Two forks hang on this bar at the front of a 1.5 t lift truck, to ISO 2328 class 2. Datum: the bar's top edge and the truck's centre line.

The fork hooks are 80 mm wide, have a jaw of 16.5 mm and grip 13 mm down behind the bar. Each pulls forward with 10 kN at full load. The bar is welded to the front of a plate 880 mm wide, whose top edge lies 22 mm below the datum and whose window begins 122 mm below it. Over the outer 100 mm at either end the plate rises to 75 mm above the datum. Backrest uprights stand against the plate's ends, at 440 mm either side.

Forks are set by hand at 120, 200 or 280 mm from the centre. An M8 screw through each hook, above the middle of the bar's thickness, reaches 8 mm below the top edge and must stop the fork from sliding. One per truck, 150 trucks a year.

The hook's jaw fixes the thickness at 16 mm, a standard flat bar size, so I saw the bar from S355 flat and only drill it. Rolled flat to EN 10058 may be 0.5 mm too thick, which with the paint would take up all of the hooks' half millimetre of play, so I gauge each length and use none above 16.2 mm.

The height is 100 mm. Between the plate's raised ends, which begin 20 mm beyond the outermost hooks, the top 22 mm stand free for the hooks, and 78 mm lie on the plate. The lower edge ends 22 mm above the window, which leaves room for its weld. The length is 880 mm, flush with the plate, because the backrest uprights close both ends.

The free lip bends under the hook: 10 kN about 15.5 mm above the plate's edge, over 80 x 16 mm, gives about 45 MPa.

Six blind holes in the top edge, 9.5 mm wide and 12 mm deep, catch the lock screws at the three settings. They end 10 mm above the plate's edge, where the lip bends most.

The part in build123d (millimetres):

```python
"""Upper fork bar. The origin is the bar's middle, 50 mm below its top edge; x points toward the forks, y along the bar and z up."""

from build123d import *

SIDES = (-1, 1)  # right, left
Z = Vector(0, 0, 1)
CUT = Mode.SUBTRACT
SHIFTER_Y = 440
LIP = 16
BAR_HIGH = 100
FORK_Y = 280
FORK_LOCK = 8


def seat(at, way, across=None):
    """A place whose z axis points along way."""
    return Plane(origin=at, x_dir=across, z_dir=way).location


def boss(diameter, at, way, long, mode=Mode.ADD):
    with Locations(seat(Vector(at) + way * (long / 2), way)):
        Cylinder(diameter / 2, long, mode=mode)


def bores(diameter, spots, way, deep):
    for at in spots:
        boss(diameter, at, way, deep, CUT)


with BuildPart() as bar:
    Box(LIP, 2 * SHIFTER_Y, BAR_HIGH)
    bores(9.5, [(LIP / 2 - FORK_LOCK, s * y, BAR_HIGH / 2) for s in SIDES for y in (FORK_Y - 160, FORK_Y - 80, FORK_Y)], -Z, 12)  # the forks' settings

result = bar.part
```
